Two landing legs carry a 15 kg drone, and each needs a rigid joint at its top. 200 a year.

Datum: the upper of two M5 bolts. They pass horizontally through a fixed tongue, 9.9 mm thick, and the second lies 11 mm further down the leg's axis. The tongue has 5.1 mm holes and ends 16.4 mm below the datum. It hangs from a level flange, whose underside lies 8.59 mm above the datum and which reaches 9 mm outboard of it. The leg leans 13° outward. It is a 25 mm tube whose end comes to 25 mm below the datum, with a 4 mm cross bolt at 39 mm, in the plane of the lean.

A touchdown pushes up with 540 N at the skid, 374 mm down the leg. A 12 mm payload bar passes 18.5 mm inboard of the datum and 41.4 mm below it, square to the plane of the lean; keep clear of it. The leg must not rattle, and it should unbolt for repair.

The lean turns the 540 N push into bending: about 44 N m at the lower bolt. I answer it with a fork over the tongue and a socket for the tube, in one piece of 6061, turned first and then milled.

The fork has two ears, each 16 mm wide and 5 mm thick. Through the lower bolt's hole, and less the small screw's hole at the same height, they keep some 280 mm³ of section modulus, so they see about 160 MPa against a yield of about 275 MPa. A small tapped M3 hole in one ear takes a screw that bears on the lower bolt and takes up its play in that ear. In the tongue the bolt keeps 0.1 mm of play. What stops the rattle is the upper bolt: tightened, it draws the ears onto the tongue, 0.05 mm each, which takes only some 220 N.

The flange sets the length of the ears, which end 6 mm up the leg from the datum. With the lean, their outer top edge comes 7.65 mm above the datum, which leaves 0.9 mm under the flange. Ears that end at 7 mm would come to 8.62 mm, 0.03 mm into the flange.

The socket is bored 25.1 mm for adhesive and 28 mm deep. Its floor lies 1 mm beyond the tube's end, so the cross bolt alone places the tube. With 28 mm outside diameter the wall is 1.45 mm, and the payload bar stays about 7 mm away.

CAD program (OpenSCAD, mm):

```openscad
// Leg sleeve. z runs up the leg; the upper knee bolt lies at z = 0.

$fn = 96;
eps = 0.01;

TUBE_D = 25;
GLUE_GAP = 0.1;
M5_CLOSE = 5.1;
LEAD_IN = 0.5;
SLEEVE_D = 28;
FORK_TOP = 6;
FORK_ROOT = -20;
FORK_W = 16;
FORK_SPAN = 20;
FORK_R = 2;
KNEE_PITCH = 11;
SOCKET_FLOOR = -24;
SOCKET_END = -52;
SOCKET_BOLT_Z = -39;
SOCKET_CHAMFER = 1.5;
BARREL_HOLE_D = 4.2;
TONGUE_T = 10;
KNEE_SCREW_Y = (FORK_SPAN + TONGUE_T) / 4;

r = SLEEVE_D / 2;
bore = (TUBE_D + GLUE_GAP) / 2;

module socket() {
    rotate_extrude()
        polygon([
            [0, FORK_ROOT],
            [r - SOCKET_CHAMFER, FORK_ROOT],
            [r, FORK_ROOT - SOCKET_CHAMFER],
            [r, SOCKET_END + LEAD_IN],
            [r - LEAD_IN, SOCKET_END],
            [bore + LEAD_IN, SOCKET_END],
            [bore, SOCKET_END + LEAD_IN],
            [bore, SOCKET_FLOOR],
            [0, SOCKET_FLOOR]
        ]);
}

module fork() {
    translate([0, 0, FORK_ROOT - eps])
        linear_extrude(FORK_TOP - FORK_ROOT + eps)
            difference() {
                offset(r = FORK_R)
                    square([FORK_W - 2 * FORK_R, FORK_SPAN - 2 * FORK_R], center = true);
                square([FORK_W + 2 * eps, TONGUE_T], center = true);
            }
}

difference() {
    union() {
        socket();
        fork();
    }
    for (z = [0, -KNEE_PITCH])
        translate([0, 0, z])
            rotate([90, 0, 0])
                cylinder(d = M5_CLOSE, h = SLEEVE_D, center = true);
    translate([0, KNEE_SCREW_Y, -KNEE_PITCH])
        rotate([0, 90, 0])
            cylinder(d = 3, h = FORK_W);
    translate([0, 0, SOCKET_BOLT_Z])
        rotate([0, 90, 0])
            cylinder(d = BARREL_HOLE_D, h = 2 * SLEEVE_D, center = true);
}
```
